This tyre is for the middle wheels of an underwater crawler that picks tools off pool floors. It should bite on floors with silt and grit, and still roll smoothly under a camera.

- Fits a rim of 73.9 mm diameter and 32.5 mm width, and is bonded to it; both faces of the rim must stay clear.
- Outer diameter 100 mm, to match the wheels in front and behind, whose axles are 112 mm away.
- Carries up to 75 N and 7 N m.
- Works in borated water, takes 50 kGy in its life, and is rinsed clean after each job.
- Yearly need: 20.

Grit needs edges to bite and a way out; a camera needs a tread that doesn't thump. The tyre therefore has notches along both shoulders and an unbroken band between them.

It is EPDM, which bears the dose, turned from hard tube to the rim's full 32.5 mm. Each shoulder then gets 24 milled notches, 5 mm wide, 3 mm deep and 14 mm long. They open at the side, so that silt can leave and a rinse reaches the floor of each notch. The band left in the middle is 4.5 mm wide. The two rows are staggered by half a pitch, so a notch on one side always faces a block on the other.

At the tread each block is about 8 mm long, well over its 3 mm height, so it stays stiff under drive. The notches have round floors, which leave no sharp corner along their length. Their inner ends are flat, though, and would meet the floor in a sharp edge, where a tear can start. That edge therefore has a radius of 1 mm, which a 5 mm end mill with rounded corners leaves when it stands parallel to the axle.

The part in FreeCAD (millimetres):

```python
"""Tread tyre. z runs outward along the axle from the middle of the crawler, so the rim lies from 66.5 to 99."""

import math

import FreeCAD as App
import Part
from FreeCAD import Vector

PLUS_Z = Vector(0, 0, 1)
ORIGIN = Vector(0, 0, 0)

WHEEL_D = 100
HALF_WIDTH = 99
RIM_D = 74
HUB_IN = 66.5
TREAD_BLOCKS, TREAD_GAP, TREAD_DEPTH, TREAD_LENGTH, TREAD_SHOULDER = 24, 5, 3, 14, 2
TREAD_FILLET = 1  # at the inner end of each notch, from the end mill's rounded corners


def edges_at(shape, z):
    """The edges whose centres lie at height z."""
    return [e for e in shape.Edges if abs(e.CenterOfMass.z - z) < 1e-4]


def slot(x0, x1, width, z):
    """A slot along x, given by the centres of its round ends."""
    r = width / 2
    return Part.Face(Part.Wire([
        Part.LineSegment(Vector(x0, -r, z), Vector(x1, -r, z)).toShape(),
        Part.Arc(Vector(x1, -r, z), Vector(x1 + r, 0, z), Vector(x1, r, z)).toShape(),
        Part.LineSegment(Vector(x1, r, z), Vector(x0, r, z)).toShape(),
        Part.Arc(Vector(x0, r, z), Vector(x0 - r, 0, z), Vector(x0, -r, z)).toShape(),
    ]))


def notch_cutter(z, inner):
    """What the end mill clears for one notch on +x; inner is the height of its inner end."""
    floor = WHEEL_D / 2 - TREAD_DEPTH + TREAD_GAP / 2
    notch = slot(floor, floor + TREAD_GAP, TREAD_GAP, z).extrude(PLUS_Z * TREAD_LENGTH)
    return notch.makeFillet(TREAD_FILLET, edges_at(notch, inner))


def tread_notches(stagger, z, inner):
    """One shoulder's row of notches."""
    notch = notch_cutter(z, inner)
    return [notch.rotated(ORIGIN, PLUS_Z, 360 / TREAD_BLOCKS * (k + stagger)) for k in range(TREAD_BLOCKS)]


def inner_shoulder():
    """The disc under the rounded inner shoulder."""
    r, top = WHEEL_D / 2, HUB_IN + TREAD_SHOULDER
    flat = r - TREAD_SHOULDER
    bend = TREAD_SHOULDER * math.sqrt(0.5)
    a, b, c, d = Vector(0, 0, HUB_IN), Vector(0, 0, top), Vector(r, 0, top), Vector(flat, 0, HUB_IN)
    profile = Part.Face(Part.Wire([
        Part.LineSegment(a, b).toShape(),
        Part.LineSegment(b, c).toShape(),
        Part.Arc(c, Vector(flat + bend, 0, top - bend), d).toShape(),
        Part.LineSegment(d, a).toShape(),
    ]))
    return profile.revolve(ORIGIN, PLUS_Z, 360)


def make_tread_tyre():
    start = HUB_IN + TREAD_SHOULDER
    tyre = Part.makeCylinder(WHEEL_D / 2, HALF_WIDTH - start, Vector(0, 0, start))
    tyre = tyre.makeFillet(TREAD_SHOULDER, edges_at(tyre, HALF_WIDTH))

    # the shoulder's seam falls in a notch, so every tread block keeps a whole rounded edge
    shoulder = inner_shoulder().rotated(ORIGIN, PLUS_Z, 0.5 * 360 / TREAD_BLOCKS)
    tyre = tyre.fuse(shoulder)
    tyre = tyre.cut(Part.makeCylinder(RIM_D / 2, HALF_WIDTH - HUB_IN + 2, Vector(0, 0, HUB_IN - 1)))

    notches = tread_notches(0, HALF_WIDTH - TREAD_LENGTH, HALF_WIDTH - TREAD_LENGTH)
    notches += tread_notches(0.5, HUB_IN, HUB_IN + TREAD_LENGTH)
    return tyre.cut(notches)


result = make_tread_tyre()
Part.show(result)
```
